- Air housing of a Bernoulli gripper; carries the nozzle core and three studs. Mounting face: z = 0.
- Adapter: 40 mm across, four M5 screws on a 28 mm circle, 45° from the side hose.
- Hose: G1/8, 6 mm thread, 15 mm seal face; central or side. A headless G1/8 plug, 6.5 mm long, closes the other port.
- Core: M8 x 0.5 stem to z 9.3; shoulder at z 19.3 on a 12 x 0.3 mm shim; 13.98 mm pilot to z 21.4; cone to 28 mm at z 26.3; air outlets at z 22.9; lip 35.5 mm across, lower edge z 29.85, sloping 18°, slot 0.05 mm.
- Studs: 4.7 mm long, 4.97 mm shank, tapering to 4.37 mm over the lowest 0.8 mm, 5.09 mm band 2 mm over the foot; on a 52 mm circle, one opposite the side hose, crowns at z 30.4. Replaceable.
- 6 bar; core pulls 600 N. 0 to 60 °C.
- Width up to 60 mm; 0.4 mm gap under crowns.
- 2,000 a year.

The core's lip fixes the critical surface: a 4 mm mouth radius from a 30 mm chamber passes 0.05 mm under it and runs out to 38 mm diameter. That surface and the seat at z = 19 are round, so I turn the body from 6061-T6 bar, then mill, drill and anodise it.

A 14 mm H7 bore centres the pilot. The hub matches the 40 mm adapter, and a flat 18 mm from the centre gives the side fitting a face 17.4 mm wide. The side port lies at z = 11. A 5 mm passage, 11 mm off centre, joins it to the chamber and clears the pilot bore.

The plate is 59.5 mm across, and its back is a 10° cone that takes weight off the rim. Stud pockets are 4.3 mm deep, so 4.7 mm studs stand 0.4 mm out. They are reamed to 5 mm, stopping 0.5 mm above a flat floor. A 1.7 mm hole behind each lets air out and a push pin in.

The model, in CadQuery:

```python
"""Body. Hub and plate in one piece; the origin is the middle of the mounting face."""

from math import radians, tan
import cadquery as cq

EDGE_BREAK = 0.2
LEAD_IN = 0.3
ROOT_R = 0.4
DRILL_POINT = 140
HEIGHT = 30
PLATE_D = 59.5
PLATE_T = 8  # at the hub
BACK_ANGLE = 10  # the plate's back is a cone that thins it toward the rim
BEVEL_W = 1.5
BEVEL_ANGLE = 20
HUB_D = 40
HUB_ROOT_R = 0.5
ACROSS_FLAT = 38
FLAT_LEDGE = 0.5  # left between the flat and the plate
MOUNT_COUNT = 4
MOUNT_PCD = 28
MOUNT_ANGLE = 45
MOUNT_D = 5
MOUNT_DEPTH = 8
MOUNT_DRILL = 4.2
MOUNT_DRILL_DEPTH = 10.5
PORT_D = 9.728
PORT_DRILL = 8.8
PORT_MOUTH_D = 10.2
PORT_MOUTH_ANGLE = 60
PORT_DEPTH = 8
PORT_DRILL_DEPTH = 9.4
SIDE_PORT_Z = 11
PASSAGE_D = 5
PASSAGE_OFFSET = 11
PASSAGE_DEPTH = 7
CHAMBER_D = 30
CHAMBER_DEPTH = 9
MOUTH_R = 4  # runs on past the lip, which so lies sunk in it
PILOT_D = 14  # H7/g6
SEAT_Z = 19
STEM_D = 8
STEM_PITCH = 0.5
STAND_OFF = 0.4
STUD_COUNT = 3
STUD_PCD = 52
STUD_D = 5  # the pocket is reamed H7
STUD_DRILL = 4.85
REAM_SHORT = 0.5  # the reamer stops so far over the floor
STUD_H = 4.7
VENT_D = 1.7  # vents the pocket and takes the pin that pushes a worn stud out
HUB_H = HEIGHT - PLATE_T
FLAT_X = HUB_D / 2 - ACROSS_FLAT
FLAT_H = HUB_H - FLAT_LEDGE
RIM_LOW_Z = HUB_H + (PLATE_D - HUB_D) / 2 * tan(radians(BACK_ANGLE))
RIM_TOP_Z = HEIGHT - BEVEL_W * tan(radians(BEVEL_ANGLE))
CHAMBER_Z = HEIGHT - CHAMBER_DEPTH
STEM_DRILL = STEM_D - STEM_PITCH
STEM_TAP_Z = PORT_DRILL_DEPTH - 2 * STEM_PITCH
CONTACT_Z = HEIGHT + STAND_OFF
STUD_Z = CONTACT_Z - STUD_H
BODY_BACK = [
    (HUB_D / 2 - EDGE_BREAK, 0),
    (HUB_D / 2, EDGE_BREAK),
    (HUB_D / 2, HUB_H, HUB_ROOT_R),
    (PLATE_D / 2, RIM_LOW_Z, EDGE_BREAK),
    (PLATE_D / 2, RIM_TOP_Z),
]
BODY_CHAMBER = [
    (CHAMBER_D / 2, HEIGHT, MOUTH_R),
    (CHAMBER_D / 2, CHAMBER_Z, ROOT_R),
    (PILOT_D / 2 + LEAD_IN, CHAMBER_Z),
    (PILOT_D / 2, CHAMBER_Z - LEAD_IN),
    (PILOT_D / 2, SEAT_Z, ROOT_R),
    (STEM_D / 2 + EDGE_BREAK, SEAT_Z),
    (STEM_DRILL / 2, SEAT_Z - EDGE_BREAK - STEM_PITCH / 2),
]


def point_h(d, angle=DRILL_POINT):
    """Height of a cone of that diameter and included angle."""
    return d / 2 / tan(radians(angle / 2))


def half_section(*corners):
    """The sketch for a revolve about Z."""
    points = [corner[:2] for corner in corners]
    section = cq.Sketch().polygon(points + points[:1])
    for r, z, radius in (corner for corner in corners if len(corner) == 3):
        section = section.reset().vertices(cq.selectors.NearestToPointSelector((r, z, 0))).fillet(radius)
    return cq.Workplane("XZ").placeSketch(section.reset())


def blind_hole(drill, depth, mouth=None, mouth_angle=90, thread=None, thread_depth=None):
    """A drilled hole from z = 0 downward, with its point, countersink and thread."""
    hole = half_section((0, 0), (0, -depth - point_h(drill)), (drill / 2, -depth), (drill / 2, 0)).revolve()
    if mouth:
        hole = hole.union(half_section((0, 0), (0, -point_h(mouth, mouth_angle)), (mouth / 2, 0)).revolve())
    if thread:
        hole = hole.union(cq.Workplane("XY").circle(thread / 2).extrude(-thread_depth))
    return hole


port = blind_hole(PORT_DRILL, PORT_DRILL_DEPTH, PORT_MOUTH_D, PORT_MOUTH_ANGLE, PORT_D, PORT_DEPTH)
mounting_hole = blind_hole(
    MOUNT_DRILL, MOUNT_DRILL_DEPTH, MOUNT_D + 2 * LEAD_IN, thread=MOUNT_D, thread_depth=MOUNT_DEPTH
).rotate((0, 0, 0), (1, 0, 0), 180)
passage = blind_hole(PASSAGE_D, PASSAGE_DEPTH)

# Hub, plate, bevel, ring chamber and pilot bore
body = half_section(
    (STEM_DRILL / 2, 0), *BODY_BACK, (PLATE_D / 2 - BEVEL_W, HEIGHT), *BODY_CHAMBER
).revolve()

# Thread for the core's stem
body = body.cut(
    cq.Workplane("XY", origin=(0, 0, STEM_TAP_Z)).circle(STEM_D / 2).extrude(SEAT_Z - STEM_TAP_Z)
)

# Flat, with its edge broken
body = body.cut(
    cq.Workplane("XZ")
    .polyline([(-HUB_D, 0), (FLAT_X + EDGE_BREAK, 0), (FLAT_X, EDGE_BREAK), (FLAT_X, FLAT_H), (-HUB_D, FLAT_H)])
    .close()
    .extrude(HUB_D / 2, both=True)
)

# Top port and mounting holes
body = body.cut(port.rotate((0, 0, 0), (1, 0, 0), 180)).cut(
    cq.Workplane("XY")
    .polarArray(MOUNT_PCD / 2, MOUNT_ANGLE, 360, MOUNT_COUNT)
    .eachpoint(lambda loc: mounting_hole.val().moved(loc))
)

# Side port and its passage to the chamber
body = body.cut(port.rotate((0, 0, 0), (0, 1, 0), -90).translate((FLAT_X, 0, SIDE_PORT_Z)))
body = body.cut(passage.translate((-PASSAGE_OFFSET, 0, CHAMBER_Z)))

# Stud pockets and their vents
body = (
    body.copyWorkplane(cq.Workplane("XY", origin=(0, 0, HEIGHT)))
    .polarArray(STUD_PCD / 2, 0, 360, STUD_COUNT)
    .cskHole(STUD_D, STUD_D + 2 * LEAD_IN, 90, depth=HEIGHT - STUD_Z - REAM_SHORT)
    .polarArray(STUD_PCD / 2, 0, 360, STUD_COUNT)
    .hole(STUD_DRILL, HEIGHT - STUD_Z)
    .polarArray(STUD_PCD / 2, 0, 360, STUD_COUNT)
    .hole(VENT_D, PLATE_T)
)

result = body
```
